A small wiper cleans the window of an outdoor camera pod. Its motor needs a housing on the pod's outside that also stops the arm at both ends.

Datum: the pod's axis. z runs forward, with the pod's front edge at z 88; x points out toward the motor.

- The pod is a cylinder, 96 mm in diameter, with M3 threads facing outward at z 22 and 32, and an 8 mm hole for the leads at z 44. The case is bedded on it in sealant, which keeps rain out of the joint.
- The gearmotor is 10 mm (x) by 12 mm (y) and 26 mm long. Its 3 mm shaft lies at x 58, points forward, and is sealed by a 3 × 1.5 O-ring.
- The arm's hub is 11 mm wide and turns 1 to 6 mm ahead of the front edge. It swings between 157 and 212 degrees, counted anticlockwise from x, seen from the front.
- At the stops the motor gives up to 0.3 N m.
- Rain and sun. 100 a year.

A saddle that fits a cylinder, a deep pocket and two odd-angled stops would take several set-ups to mill. Printed from PA12 powder it is one piece without a tool.

The case is 22 mm wide and runs from z 16 to the pod's front edge. The pocket leaves 0.3 mm a side round the motor, which is glued in, and opens toward the pod, so the leads go straight into their hole. Printed PA12 strays by about 0.3 mm, so with only 0.1 mm a side a 12.2 mm pocket could come out at 11.9 mm, too narrow for the motor. So the pocket is 12.6 mm wide, and goes out to x 63.3. The outer wall is 2.7 mm thick, and the glue fills the gap. Behind the pocket the case is solid, and two 3.4 mm holes let M3 screws clamp it to the pod.

The front wall is 3.5 mm, with a 3.6 mm hole for the shaft. A 5.3 mm counterbore, 2 mm deep, squeezes the O-ring to 1.15 mm.

Two 5 mm posts stand 5 mm ahead of the front and meet the hub's sides 8 mm from the shaft. There 0.3 N m makes 37 N, about 9 MPa at a post's root. The posts run 10 mm back along the case for hold.

The part in build123d (millimetres):

```python
"""Wiper case. Sits under the camera pod; x points away from the pod's axis."""

from build123d import *

UP = (0, 0, 1)
FORE = (1, 0, 0)
SIDES = (1, -1)
CLEAR = {2: 2.4, 3: 3.4, 4: 4.5, 5: 5.5, 6: 6.6, 8: 9}
POD_D = 96
POD_FRONT = 88
WIPER_R = 58
WIPER_PARK = 212
WIPER_SWEEP = 55
WIPER_SCREWS = (22, 32)
WIPER_PORT = 44
WIPER_WALL = 3.5
WIPER_HUB_T = 5


def at(point, z=UP, x=None):
    return Plane(origin=point, x_dir=x, z_dir=z).location


def rod(diameter, start, end, place=Location()):
    return Solid.make_cylinder(diameter / 2, end - start, Plane.XY.offset(start)).moved(place)


def block(x, y, z):
    return Solid.make_box(x[1] - x[0], y[1] - y[0], z[1] - z[0], Plane((x[0], y[0], z[0])))


inside = POD_FRONT - WIPER_WALL
with BuildPart() as case:
    add(block((40, WIPER_R + 8), (-11, 11), (WIPER_SCREWS[0] - 6, POD_FRONT)))
    fillet(case.edges().filter_by(Axis.Z).group_by(Axis.X)[-1], 5)
    for s, angle in zip(SIDES, (WIPER_PARK, WIPER_PARK - WIPER_SWEEP)):  # posts that stop the arm
        add(rod(5, POD_FRONT - 10, POD_FRONT + WIPER_HUB_T, Pos(WIPER_R, 0) * Rot(0, 0, angle) * Pos(8, s * 8)))
    add(rod(POD_D, 0, POD_FRONT, Rot(0, 0, 90)), mode=Mode.SUBTRACT)
    add(block((40, WIPER_R + 5.3), (-6.3, 6.3), (WIPER_PORT - 7, inside)), mode=Mode.SUBTRACT)  # 0.3 a side round the motor, as the print strays
    add([rod(3.6, inside, POD_FRONT, Pos(WIPER_R, 0)), rod(5.3, inside, inside + 2, Pos(WIPER_R, 0))], mode=Mode.SUBTRACT)
    add([rod(CLEAR[3], 40, 70, at((0, 0, z), FORE)) for z in WIPER_SCREWS], mode=Mode.SUBTRACT)

result = case.part
```
